This part carries the current from a breaker's terminal into the fixed contact of a vacuum interrupter, and it holds the whole interrupter. Heights count from the terminal's flat face. Four M10 screws come through the terminal on a 52 mm circle. A steel cap, 1.2 mm thick with a 26.1 mm hole, has to rest at 26 mm, and a 3 mm ring with the same hole lies on it. The contact cup rests at 69.5 mm, with a centring socket 16 mm across and 3.1 mm deep. The part carries 1250 A, 25 kA for 4 s, and 2230 N of contact force, and it passes a vacuum furnace at 800 °C. The pole leaves 90 mm across. We need 30,000 a year.

Current and heat both leave through this piece, and its inner end sits in vacuum, so it is oxygen-free copper. The holes in cap and ring set the shank at 26 mm: 1250 A / 531 mm² = 2.4 A/mm², and the contact force gives only 4 MPa, which furnace-soft copper bears.

Below 26 mm the shank thickens to a 32 mm neck, whose 3 mm shoulder carries the cap. The flange is 70 mm across, which surrounds the screw circle, and 12 mm thick, so that the M10 threads run right through it. At the other end a 15.9 mm spigot, 3 mm long, centres the cup and leaves 0.1 mm for filler.

From 70 mm bar, over 70% of the copper would become chips. I forge the blank and turn it all over. Only the terminal face and flange rim are silvered, after brazing.

The part in OpenSCAD (millimetres):

```openscad
// Fixed stem.

$fn = 96;

BRAZE_GAP = 0.1;  // on the diameter
EDGE = 0.5;  // chamfer on turned edges
FLANGE_D = 70;
FLANGE_H = 12;
BOLT_D = 10;
BOLT_CIRCLE = 52;
BOLTS = 4;
NECK_D = 32;
NECK_H = 14;
NECK_R = 1;
STEM_D = 26;  // shank
SPIGOT_D = 16;  // the cup's socket; the spigot is smaller by BRAZE_GAP
SPIGOT_H = 3;
ENVELOPE_H = 127;
FOIL_T = 0.3;
FIXED_CAP_H = 29;
MOVING_CAP_H = 27;
CAP_T = 1.2;
CUP_H = 21;
DISC_T = 5;
BELLOWS_H = 86;
HOOD_T = 0.8;
FIXED_CAP_Z = FLANGE_H + NECK_H;
ENVELOPE_Z = FIXED_CAP_Z + FIXED_CAP_H + FOIL_T;
MOVING_CAP_Z = ENVELOPE_Z + ENVELOPE_H + FOIL_T + MOVING_CAP_H;
BELLOWS_Z = MOVING_CAP_Z - CAP_T - BELLOWS_H;
MOVING_CUP_Z = BELLOWS_Z - HOOD_T - BRAZE_GAP;
FIXED_CUP_Z = MOVING_CUP_Z - 2 * (CUP_H + DISC_T);
eps = 0.01;

spigot_d = SPIGOT_D - BRAZE_GAP;
tip = FIXED_CUP_Z + SPIGOT_H;

module turned_stem() {
    rotate_extrude()
        polygon(concat(
            [
                [0, 0],
                [FLANGE_D / 2 - EDGE, 0],
                [FLANGE_D / 2, EDGE],
                [FLANGE_D / 2, FLANGE_H - EDGE],
                [FLANGE_D / 2 - EDGE, FLANGE_H]
            ],
            // fillet between flange and neck
            [for (a = [270:-5:180])
                [NECK_D / 2 + NECK_R + NECK_R * cos(a), FLANGE_H + NECK_R + NECK_R * sin(a)]],
            [
                [NECK_D / 2, FIXED_CAP_Z],
                [STEM_D / 2, FIXED_CAP_Z],
                [STEM_D / 2, FIXED_CUP_Z - EDGE],
                [STEM_D / 2 - EDGE, FIXED_CUP_Z],
                [spigot_d / 2, FIXED_CUP_Z],
                [spigot_d / 2, tip - EDGE],
                [spigot_d / 2 - EDGE, tip],
                [0, tip]
            ]
        ));
}

module bolt_hole() {
    translate([0, 0, -eps])
        cylinder(d = BOLT_D, h = FLANGE_H + 2 * eps);
    // countersink
    translate([0, 0, FLANGE_H - EDGE - eps])
        cylinder(r1 = BOLT_D / 2 - eps, r2 = BOLT_D / 2 + EDGE + eps, h = EDGE + 2 * eps);
}

difference() {
    turned_stem();
    for (i = [0:BOLTS - 1])
        rotate([0, 0, i * 360 / BOLTS])
            translate([BOLT_CIRCLE / 2, 0, 0])
                bolt_hole();
}
```
